Metal tube that receives the plug of an HDMI socket, grounds it and carries its loads to the board. 2,000,000 a year.

Datum: x from the centreline, y back from the mouth, z up from a plane 1.0 mm above the board.

- **Plug:** 13.90 x 4.45 mm. Opening 14.00 x 4.55 mm from z 0.4, full width up to about z 3.5, narrowing to about 10.2 mm at the top (corners taken as sharp). Retaining windows, where present, lie at y 1.8, x ±2.85 above and ±2.65 below.
- **Plastic core:** enters from the rear. Front shoulders at y 6.5, from z -0.8 up past z 0.4, outside x ±3.25; rear faces at y 10.93, x ±1.35 to ±4.15, above z 3.6. A key, x ±0.95, stands up past the roof from y 10.8 rearward. Hold it against 44.1 N rearward and 39.2 N forward.
- **Cover:** a lug enters each side at y 5.9 to 6.7, z 1.27 to 2.6, and must not lift. Its rear sheet passes at y 11.65 to 11.95; its ears press inward at x ±7.4, y 12.1 to 13.05, z 1.85 to 2.85.
- **Board:** 1.6 mm, soldered slots at x ±7.2, y 8.98 and 12.58.
- 10,000 matings; black.

Plug grip, ground and board fixing all come from one sheet: 0.4 mm stainless strip, 301, 3/4 hard, yield 930 MPa or more. A progressive die cuts and wraps it, and black nickel follows.

- **Seam:** runs along the floor, locked by two rounded dovetails, about 1.2 mm wide at the neck and 1.7 mm at the head.
- **Fingers:** four, with crests at y 1.8 to meet the plug's windows. They dip 0.21 mm from the roof and 0.29 mm from the floor, which gives more. A slot behind each roof finger leaves a 0.8 mm bar that twists and spares the root.
- **Core:** the floor's rear edge at y 6.5 stops it going forward. Two 2.5 mm tabs, folded down after fitting, take 22 N each at about 460 MPa. The gap between them clears the key.
- **Cover:** each side wall has a window whose top edge holds the lug down. A notch lets the rear sheet pass, and the post behind it takes the ear.
- **Legs:** four, 1.45 mm wide, reaching 0.4 mm through the board.

The roof fingers have no stress reserve if a plug is forced upward.

CAD program (CadQuery, mm):

```python
"""Shell. The tabs leave the die flat and cut free, and are folded down behind the insulator after fitting."""

import cadquery as cq
from math import atan2, cos, pi, radians, sin, tan

MOUTH_W = 14.0
MOUTH_H = 4.55
BLOCK_Y = 6.5
SEAT_Z = -1.0  # top of the 1.6 circuit board
CORNER_R, SMALL_R = 0.25, 0.15
SHELL_T, SHELL_L = 0.4, 11.2
MOUTH_BEVEL, EDGE_BEVEL = 0.2, 0.12  # coined lead-ins: round the mouth, and on the finger tips and posts
ROOF_X, SHOULDER_Z, SLOPE, LEDGE = 5.2, 3.65, 50, 20  # the keying shoulder, on the middle of the sheet
LEG_W, LEG_L, LEG_R, LEG_YS = 1.45, 2.0, 0.65, (8.25, 11.85)
SKIRT_Z, POST_Z = 0.05, 3.0
ROOF_FINGER_X, FLOOR_FINGER_X = 2.85, 2.65
ROOT_Y, KNEE_Y, CREST_Y, TIP_L = 5.45, 2.65, 1.8, 0.65
FINGER_UP = 32  # the ramp that lets the plug in
ROOF_DOWN, FLOOR_DOWN = 17, 23  # the ramps that hold it: each finger dips as far as it can spring back, and the seamed floor gives more
ROOT_W, TIP_W, SLOT_W, FINGER_R = 1.3, 0.8, 0.65, 0.3
WINDOW_Y, WINDOW_W, WINDOW_STEP, WINDOW_R = 0.6, 2.1, 0.1, 0.5
CATCH_YS, CATCH_ZS = (5.85, 6.9), (1.15, 2.6)  # a lance bears under this window's top, and is clear of the rest
RELIEF_YS, RELIEF_Z, RELIEF_R, FLOOR_X = (4.55, 5.15), 1.1, 0.28, 6.15  # here the wall leaves the floor
TAB_XS, TAB_Y, TAB_Z = (1.5, 4.0), 11.1, 3.75  # two tabs are folded down behind the insulator
GAP_X, GAP_Y = 4.6, 10.3  # the gap in the roof's rear edge, in which the tabs stand free
BAR_XS, BAR_YS = (2.2, 4.1), (6.25, 6.85)  # a slot leaves a bar behind each roof finger, which twists and spares its root
SHELF_X, SHELF_Y = 3.0, 8.0  # the floor runs on under the insulator
DOVETAIL_YS, DOVETAIL_NECK, DOVETAIL_W, DOVETAIL_L = (1.9, 6.3), 0.7, 2.3, 0.8
DOVETAIL_R, SEAM_GAP = 0.2, 0.04
SHIELD_T = 0.3
COVER_Y = 11.65
EAR_ZS = (1.85, 2.85)
EAR_GAP = 0.09
SHELL_H = MOUTH_H + 2 * SHELL_T
WALL_X = (MOUTH_W + SHELL_T) / 2
ROOF_Z = SHELL_H - SHELL_T / 2
LEG_Z, END_Y = SEAT_Z - LEG_L, LEG_YS[1] + LEG_W
POST_Y = COVER_Y + SHIELD_T + EAR_GAP
TAB_END = TAB_Y + ROOF_Z - TAB_Z - (2 - pi / 2) * 1.5 * SHELL_T  # where the same length of tab ends while it is flat


def slant(angle):
    return tan(radians(angle))


def both_sides(corners):
    """A half outline, followed by its mirror image."""
    return corners + [(-u, *rest) for u, *rest in reversed(corners)]


def box_corners(us, vs, radius=0):
    return [(us[0], vs[0], radius), (us[1], vs[0], radius), (us[1], vs[1], radius), (us[0], vs[1], radius)]


def finger_path(down):
    crest_z = (CREST_Y - KNEE_Y) * slant(down)
    return [(ROOT_Y, 0), (KNEE_Y, 0), (CREST_Y, crest_z),
            (CREST_Y - TIP_L * cos(radians(FINGER_UP)), crest_z + TIP_L * sin(radians(FINGER_UP)))]


SLOPE_RUN = (ROOF_Z - SHOULDER_Z - (WALL_X - ROOF_X) * slant(LEDGE)) / (slant(SLOPE) - slant(LEDGE))
TUBE_PATH = [(0, ROOF_Z), (ROOF_X, ROOF_Z), (ROOF_X + SLOPE_RUN, ROOF_Z - SLOPE_RUN * slant(SLOPE)),
             (WALL_X, SHOULDER_Z), (WALL_X, SHELL_T / 2), (0, SHELL_T / 2)]
TAB_PATH = [(GAP_Y, ROOF_Z), (TAB_Y, ROOF_Z), (TAB_Y, TAB_Z)]
WALL_EDGE = [  # y and z on the shell's side wall: the relief, two legs, and the post behind the ear's notch
    (RELIEF_YS[0], RELIEF_Z, RELIEF_R), (RELIEF_YS[1], RELIEF_Z, RELIEF_R), (RELIEF_YS[1], SKIRT_Z, CORNER_R),
    (LEG_YS[0], SKIRT_Z, CORNER_R), (LEG_YS[0], LEG_Z, LEG_R), (LEG_YS[0] + LEG_W, LEG_Z, LEG_R), (LEG_YS[0] + LEG_W, SKIRT_Z, CORNER_R),
    (LEG_YS[1], SKIRT_Z, CORNER_R), (LEG_YS[1], LEG_Z, LEG_R), (END_Y, LEG_Z, LEG_R), (END_Y, POST_Z, CORNER_R),
    (POST_Y, POST_Z, CORNER_R), (POST_Y, EAR_ZS[0] - SMALL_R, CORNER_R), (SHELL_L, EAR_ZS[0] - SMALL_R, CORNER_R)]
CATCH = box_corners(CATCH_YS, CATCH_ZS, SMALL_R)
BAR_SLOT = box_corners(BAR_XS, BAR_YS, CORNER_R)
REAR_GAP = [box_corners(xs, (GAP_Y, END_Y), radius)  # between the tabs, under a tab, and beside it
            for xs, radius in (((-TAB_XS[0], TAB_XS[0]), CORNER_R), (TAB_XS, 0), ((TAB_XS[1], GAP_X), CORNER_R))]
FLOOR_EDGE = [(SHELF_X, SHELF_Y, CORNER_R), (SHELF_X, BLOCK_Y, CORNER_R), (FLOOR_X, BLOCK_Y, CORNER_R), (FLOOR_X, RELIEF_YS[0], RELIEF_R)]
SEAM = [(0, 0), *((x, y + width / 2) for y in DOVETAIL_YS for x, width in (
    (0, -DOVETAIL_NECK), (DOVETAIL_L, -DOVETAIL_W), (DOVETAIL_L, DOVETAIL_W), (0, DOVETAIL_NECK))), (0, SHELF_Y)]
WINDOW = [(-ROOT_W / 2, ROOT_Y, FINGER_R), (-ROOT_W / 2 - SLOT_W, ROOT_Y, FINGER_R),
          (-WINDOW_W / 2, WINDOW_Y + WINDOW_STEP, WINDOW_R), (0, WINDOW_Y + WINDOW_STEP, 0),
          (2 * WINDOW_STEP, WINDOW_Y, FINGER_R), (WINDOW_W / 2, WINDOW_Y, WINDOW_R),
          (ROOT_W / 2 + SLOT_W, ROOT_Y, FINGER_R), (ROOT_W / 2, ROOT_Y, FINGER_R)]
KNEE, WAIST = (TIP_W / 2, KNEE_Y, 0), ((ROOT_W + TIP_W) / 4, (ROOT_Y + KNEE_Y) / 2, 0)
FINGERS = {"left roof finger": ((-ROOF_FINGER_X, 0, ROOF_Z), 0, ROOF_DOWN),  # place, turn about y, and ramp
           "right roof finger": ((ROOF_FINGER_X, 0, ROOF_Z), 0, ROOF_DOWN),
           "left floor finger": ((-FLOOR_FINGER_X, 0, SHELL_T / 2), 180, FLOOR_DOWN),
           "right floor finger": ((FLOOR_FINGER_X, 0, SHELL_T / 2), 180, FLOOR_DOWN)}


def outline(corners):
    """A sketch from corners (u, v, radius)."""
    points = [corner[:2] for corner in corners]
    face = cq.Sketch().polygon(points + points[:1])
    for u, v, radius in corners:
        if radius:
            face = face.reset().vertices(cq.selectors.NearestToPointSelector((u, v, 0))).fillet(radius)
    return face.reset()


def bent(path, thickness, radius=None):
    """The section of a sheet that is bent along a middle line."""
    inner = radius or thickness
    outer = inner + thickness
    headings = [atan2(v1 - v0, u1 - u0) for (u0, v0), (u1, v1) in zip(path, path[1:])]
    left, right = [], []
    for (u, v), before, after in zip(path, headings[:1] + headings, headings + headings[-1:]):
        mitre = thickness / 2 / cos((after - before) / 2)
        du, dv = -mitre * sin((before + after) / 2), mitre * cos((before + after) / 2)
        if before == after:  # an end of the sheet
            left_r, right_r = 0, 0
        elif sin(after - before) > 0:
            left_r, right_r = inner, outer
        else:
            left_r, right_r = outer, inner
        left.append((u + du, v + dv, left_r))
        right.append((u - du, v - dv, right_r))
    return outline(left + right[::-1])


def finger(down):
    """A tapered grounding spring, whose crest dips into the plug's way."""
    end_y, end_z = finger_path(down)[-1]
    section = (
        bent(finger_path(down), SHELL_T)
        .vertices(cq.selectors.NearestToPointSelector((end_y, end_z + SHELL_T, 0)))
        .chamfer(EDGE_BEVEL)
        .reset()
    )
    spring = cq.Workplane("YZ", origin=(-ROOT_W, 0, 0)).placeSketch(section).extrude(2 * ROOT_W)
    tip_y = spring.val().BoundingBox().ymin
    taper = outline(both_sides([(ROOT_W / 2, ROOT_Y, 0), KNEE, (TIP_W / 2, tip_y, FINGER_R)]))
    return spring.intersect(cq.Workplane("XY", origin=(0, 0, -SHELL_H)).placeSketch(taper).extrude(2 * SHELL_H))


staked = True

# Half of the keyed tube; its floor ends at the insulator
shell = (
    cq.Workplane("XZ")
    .placeSketch(bent(TUBE_PATH, SHELL_T))
    .extrude(-SHELL_L)
    .faces("<Y")
    .edges(cq.selectors.NearestToPointSelector((ROOF_X / 2, 0, SHELL_H - SHELL_T)))
    .chamfer(MOUTH_BEVEL)
)
behind_floor = outline([(0, SHELF_Y, 0), *FLOOR_EDGE, (MOUTH_W, RELIEF_YS[0], 0), (MOUTH_W, END_Y, 0), (0, END_Y, 0)])
shell = shell.cut(cq.Workplane("XY").placeSketch(behind_floor).extrude(POST_Z))

# Side wall, which runs on unbroken under the catch to the legs
wall_plane = cq.Workplane("YZ", origin=(MOUTH_W / 2, 0, 0))
wall = wall_plane.placeSketch(
    outline([(MOUTH_BEVEL, POST_Z, 0), (MOUTH_BEVEL, 2 * SHELL_T, 0), (RELIEF_YS[0], 2 * SHELL_T, 0), *WALL_EDGE, (SHELL_L, POST_Z, 0)])
).extrude(SHELL_T, combine=False)
catch = wall_plane.placeSketch(outline(CATCH)).extrude(SHELL_T, combine=False)
shell = shell.union(wall.cut(catch))

# Lead-in on the post, for the shield's ear
shell = shell.cut(
    cq.Workplane("XZ", origin=(0, COVER_Y, 0))
    .center(WALL_X + SHELL_T / 2, POST_Z)
    .polygon(4, 2 * EDGE_BEVEL)
    .extrude(COVER_Y - END_Y)
)

# Slot behind the roof finger, and the tab that takes the push of the plug
for corners in (BAR_SLOT, *REAR_GAP):
    shell = shell.cut(cq.Workplane("XY", origin=(0, 0, SHELL_H)).placeSketch(outline(corners)).extrude(-SHELL_T))
tab = bent(TAB_PATH, SHELL_T) if staked else outline(box_corners((GAP_Y, TAB_END), (SHELL_H - SHELL_T, SHELL_H)))
shell = shell.union(cq.Workplane("YZ", origin=(TAB_XS[0], 0, 0)).placeSketch(tab).extrude(TAB_XS[1] - TAB_XS[0]))
shell = shell.union(shell.mirror("YZ"))

# Four spring fingers in their windows
window = (
    cq.Workplane("XY", origin=(0, 0, -SHELL_T))
    .placeSketch(outline(WINDOW + both_sides([WAIST])))
    .extrude(2 * SHELL_T)
)
for place, turn, down in FINGERS.values():
    shell = shell.cut(window.rotate((0, 0, 0), (0, 1, 0), turn).translate(place))
    shell = shell.union(finger(down).rotate((0, 0, 0), (0, 1, 0), turn).translate(place))

# Dovetailed seam
shell = shell.cut(
    cq.Workplane("XY").placeSketch(bent(SEAM, SEAM_GAP, DOVETAIL_R - SEAM_GAP / 2)).extrude(SHELL_T)
)

result = shell
```
